A servo reads its output angle from a potentiometer, and this little piece couples the two. Any play in it becomes an error in position, while the torque is only the drag of the wiper.

Above it is a blind socket in the sintered steel output gear: a hexagon 4.0 mm across flats and 1.9 mm deep, with one corner cut off flat 1.9 mm from the axis. Below comes the potentiometer's brass shaft, 2.0 mm across, flatted to 1.5 mm, with its flat toward that cut corner. The flatted length reaches 1.6 mm into the socket.

The gear is lowered blind onto the shaft, so the shaft must find its way in. The piece must fit one way only and must not drop out before then. Grease is near; −10 to 55 °C. We need 100,000 a year.

No play on either side means a light press on both, and two metal parts with normal tolerances would not allow that. A moulded PA6 key gives a little and takes up the difference.

The hexagon is 4.08 across flats, 0.08 tight in the socket, so it also stays in place while the gear is handled. The D-shaped bore must end up 0.03 under the shaft's size. The socket's squeeze closes its round by about 0.08, so the round is moulded at 2.05 mm, and each 1.015 mm wall goes into the 1.0 mm between socket and shaft. Moulded at 1.97, the walls would be 1.055 mm, which is no light press. The flat has no socket wall close behind it, so it is moulded where it must end up, 0.485 mm from the axis. Height is 1.9, the full depth of the socket.

One corner is cut back to 1.4 mm from the axis. No other corner fits the socket's short side, so the key can't go in turned. The 0.5 mm left free there takes the pip of the gate, which needs no trimming.

Two 0.3 mm chamfers at each end help assembly: one round the outside, for entering the socket, and one round the bore's mouth, which guides the shaft in when nobody can see it. The key can be pressed in upside down, since its outline is the same from both sides, and a single chamfer on the bore would then face the socket's floor. With both ends alike, it works either way up.

The model, in CadQuery:

```python
"""Sensor key."""

import math

import cadquery as cq

LEAD_IN = 0.3
KEY_AF = 4
KEY_H = 1.9
KEY_CORNER_X = 1.4
KEY_TIGHT, KEY_BORE_TIGHT = 0.08, 0.03  # snug on the sensor's shaft, so that the sensor has no play
POT_SHAFT = 2
POT_FLAT = 1.5


def below_x(x):
    """Block as high as the key that ends at x."""
    size = 3 * KEY_AF
    return cq.Workplane("XY").box(size, size, KEY_H, centered=(False, True, False)).translate((x - size, 0, 0))


# the sensor key's hexagon, one corner cut back
key = (
    cq.Workplane("XY")
    .polygon(6, (KEY_AF + KEY_TIGHT) / math.cos(math.pi / 6))
    .extrude(KEY_H)
    .intersect(below_x(KEY_CORNER_X))
)

# the socket closes the round of the bore by as much as the key is tight in it
flatted = (
    cq.Workplane("XY")
    .circle(POT_SHAFT / 2 - KEY_BORE_TIGHT / 2 + KEY_TIGHT / 2)
    .extrude(KEY_H)
    .intersect(below_x(POT_FLAT - POT_SHAFT / 2 - KEY_BORE_TIGHT / 2))
)

# both ends are alike, since the key can go in either way up
result = key.cut(flatted).faces("<Z or >Z").edges().chamfer(LEAD_IN)
```
